Design the holder for a stepper motor that turns a ball screw, 480 a year. The shaft lies 35 mm above a flat aluminium profile, parallel to it and directly over an 8 mm slot that takes M6 slot nuts; on one side the profile ends 15 mm from the slot's centre. The motor's flange is 56.4 mm square, with a 38.1 mm pilot and four M5 through holes on a 47.14 mm square; its body reaches 56 mm back from the flange. A flexible coupling begins 8 mm ahead of the flange face and takes no thrust. The motor weighs 0.7 kg and gives 1.2 N m, and some of these drives stand upright.

The bracket must resist a small torque and keep the shaft in line: 1.2 N m over the 15 mm from the slot to the profile's nearer edge is only 80 N. Folded 3 mm steel is enough, laser-cut and bent from one blank.

The motor's underside is 6.8 mm above the profile. A 3 mm base and a 3.3 mm button head add up to 6.3 mm, so both M6 screws fit under the motor and the bracket needs no feet outside it. Two cheeks, 60 mm apart inside, stiffen the base and leave 1.8 mm beside the motor; they end 0.3 mm short of the upright plate.

The pilot hole is 38.4 mm, which centres the flange. The lower M5 holes lie so near the bend that folding would distort them, so all four are drilled afterwards. Tumbling takes off the sharp edges before the powder coat.

The model, in CadQuery:

```python
"""Motor bracket. Pilot and holes of a NEMA 23 flange."""

import math

import cadquery as cq

CLEAR = {3: 3.4, 4: 4.5, 5: 5.5, 6: 6.6, 8: 9}  # clearance holes
AXIS_H = 35
MOTOR_FACE, BRACKET_T, BRACKET_W, BRACKET_H, BRACKET_BOLTS = 56, 3, 66, 66, (16, 40)

MOTOR_P = 47.14  # pitch of the four screw holes
MOTOR_PILOT = 38.1  # centring boss's diameter

BRACKET_R = 2
BRACKET_FLAT, BRACKET_RUN, BRACKET_RISE = BRACKET_W - 2 * (BRACKET_T + BRACKET_R), MOTOR_FACE - BRACKET_R, BRACKET_H - BRACKET_T - BRACKET_R
BRACKET_WING, BRACKET_RELIEF = BRACKET_T + BRACKET_R, 3
CHEEK = [(0, 0), (BRACKET_RUN, 0), (BRACKET_RUN, BRACKET_RELIEF), (MOTOR_FACE - 0.3, BRACKET_RELIEF), (MOTOR_FACE - 0.3, 40), (MOTOR_FACE - 10, 40), (0, 12)]  # stops just short of the motor plate


def bend(plane, origin, length):
    """A quarter bend about the origin, from straight down to the plane's x."""
    r, R, c = BRACKET_R, BRACKET_R + BRACKET_T, math.sqrt(0.5)
    return (
        cq.Workplane(plane, origin=origin)
        .moveTo(0, -R)
        .threePointArc((R * c, -R * c), (R, 0))
        .lineTo(r, 0)
        .threePointArc((r * c, -r * c), (0, -r))
        .close()
        .extrude(length)
    )


bend_z = BRACKET_T + BRACKET_R
cheek_x = BRACKET_W / 2 - BRACKET_T

base = cq.Workplane("XY").box(BRACKET_FLAT, BRACKET_RUN, BRACKET_T, centered=(True, False, False))

# the cheek's two sloping corners are rounded
cheek = (
    cq.Workplane("YZ", origin=(cheek_x, 0, bend_z))
    .polyline(CHEEK)
    .close()
    .extrude(BRACKET_T)
    .edges("|X")
    .edges(cq.selectors.BoxSelector((cheek_x, -1, bend_z + 11), (cheek_x + BRACKET_T, MOTOR_FACE - 9, bend_z + 41)))
    .fillet(3)
)
side = bend("XZ", (BRACKET_FLAT / 2, 0, bend_z), -BRACKET_RUN).union(cheek)

half, wing = BRACKET_FLAT / 2, BRACKET_FLAT / 2 + BRACKET_WING
motor_plate = (
    cq.Workplane("XZ", origin=(0, MOTOR_FACE, bend_z))
    .polyline([(-half, 0), (half, 0), (half, BRACKET_RELIEF), (wing, BRACKET_RELIEF), (wing, BRACKET_RISE),
               (-wing, BRACKET_RISE), (-wing, BRACKET_RELIEF), (-half, BRACKET_RELIEF)])
    .close()
    .extrude(-BRACKET_T)
    .edges("|Y and >Z")
    .fillet(5)
)

base_holes = (
    cq.Workplane("XY")
    .pushPoints([(0, y) for y in BRACKET_BOLTS])
    .circle(CLEAR[6] / 2)
    .extrude(BRACKET_T)
)
motor_plane = cq.Workplane("XZ", origin=(0, MOTOR_FACE, AXIS_H))
pilot_hole = motor_plane.circle(MOTOR_PILOT / 2 + 0.15).extrude(-BRACKET_T)
screw_holes = (
    cq.Workplane("XZ", origin=(0, MOTOR_FACE, AXIS_H))
    .rarray(MOTOR_P, MOTOR_P, 2, 2)
    .circle(CLEAR[5] / 2)
    .extrude(-BRACKET_T)
)

bracket = (
    base
    .union(side)
    .union(side.mirror("YZ"))
    .union(bend("YZ", (-BRACKET_FLAT / 2, BRACKET_RUN, bend_z), BRACKET_FLAT))
    .union(motor_plate)
    .cut(base_holes)
    .cut(pilot_hole)
    .cut(screw_holes)
)

result = bracket
```
